- Anchors the cables and hoses that enter a robot arm from above, so that their twisting never reaches the plugs.
- Datum: underside of a steel panel, z = 0, at the centre of its Ø35 cable hole.
- Two M3 screws go up through the panel at (20.5, ±4.4); they also hold a fitting on top.
- The lines bow out to x = 23 as they twist, and need that space free down to z = −49.
- A rubber sleeve round them, Ø32 and 20 long, is centred at x = 10.5, z = −59.5. Two cable ties, 4.8 wide, grip it at z = −54.5 and −64.5.
- Sideways pull: 20 N at the sleeve.
- A motor's top lies at z = −95; a cover wall begins at x = 34.
- Indoor. 1,500 a year.

The sleeve's back lies at x = 26.5, so a flat leg standing there supports it and leaves the twisting lines free. A foot under the panel, on the two screws already present, completes an L. I cut it from 2 mm DC01 sheet, bend it once at 2 mm radius, drill the foot and zinc plate it.

The leg hangs 72 down, past the lower tie and well above the motor. It is 22 wide, with notches 5.5 high at both ties that narrow it to 14. The ties sit in these waists and cannot slide off when the lines wind up.

The foot at the screw holes is the weakest section. 20 N at 59.5 mm is 1.2 N m, and the 15.2 mm of sheet left beside the holes sees 118 MPa. That is below DC01's yield of at least 140, so I would not go thinner.

CAD program (FreeCAD, mm):

```python
"""Tie bracket. An L of sheet under the arm panel, with two waists that the harness is tied to; z = 0 is the panel's underside."""

import math
import FreeCAD as App
import Part
from FreeCAD import Vector

CLEAR = {3: 3.4, 4: 4.5, 5: 5.5, 8: 9}


def polar(radius, angle):
    return radius * math.cos(math.radians(angle)), radius * math.sin(math.radians(angle))


SHEET = 2
BEND = 2
SWIVEL_SPOTS = [polar(21, angle) for angle in (-12, 12, 120, 240)]  # the first two also hold the tie bracket
TIE_LEG, TIE_TOE, TIE_HALF, TIE_DROP, TIE_WAIST = 26.5, 17, 11, 72, 7  # x of the leg and of the foot's end; half width; height; half width under the ties
TIE_Z = (-64.5, -54.5)
TIE_NOTCH = 5.5


def block(x0, x1, y0, y1, z0, z1):
    corner = Vector(min(x0, x1), min(y0, y1), min(z0, z1))
    return Part.makeBox(abs(x1 - x0), abs(y1 - y0), abs(z1 - z0), corner)


def bend_point(radius, angle):
    """A point of the section, on a circle about the centre of the bend."""
    x, z = polar(radius, angle)
    return Vector(TIE_LEG - BEND + x, TIE_HALF, -SHEET - BEND + z)


inner = [bend_point(BEND, angle) for angle in (90, 45, 0)]
outer = [bend_point(BEND + SHEET, angle) for angle in (0, 45, 90)]
foot = Part.makePolygon([outer[-1], Vector(TIE_TOE, TIE_HALF, 0), Vector(TIE_TOE, TIE_HALF, -SHEET), inner[0]])
leg = Part.makePolygon([inner[-1], Vector(TIE_LEG, TIE_HALF, -TIE_DROP), Vector(TIE_LEG + SHEET, TIE_HALF, -TIE_DROP), outer[0]])
section = Part.Wire(foot.Edges + [Part.Arc(*inner).toShape()] + leg.Edges + [Part.Arc(*outer).toShape()])
bracket = Part.Face(section).extrude(Vector(0, -2 * TIE_HALF, 0))

for z in TIE_Z:
    for side in (-1, 1):
        bracket = bracket.cut(block(TIE_LEG, TIE_LEG + SHEET, side * TIE_WAIST, side * TIE_HALF, z - TIE_NOTCH / 2, z + TIE_NOTCH / 2))
for x, y in SWIVEL_SPOTS[:2]:
    bracket = bracket.cut(Part.makeCylinder(CLEAR[3] / 2, SHEET, Vector(x, y, -SHEET)))

result = bracket
Part.show(result)
```
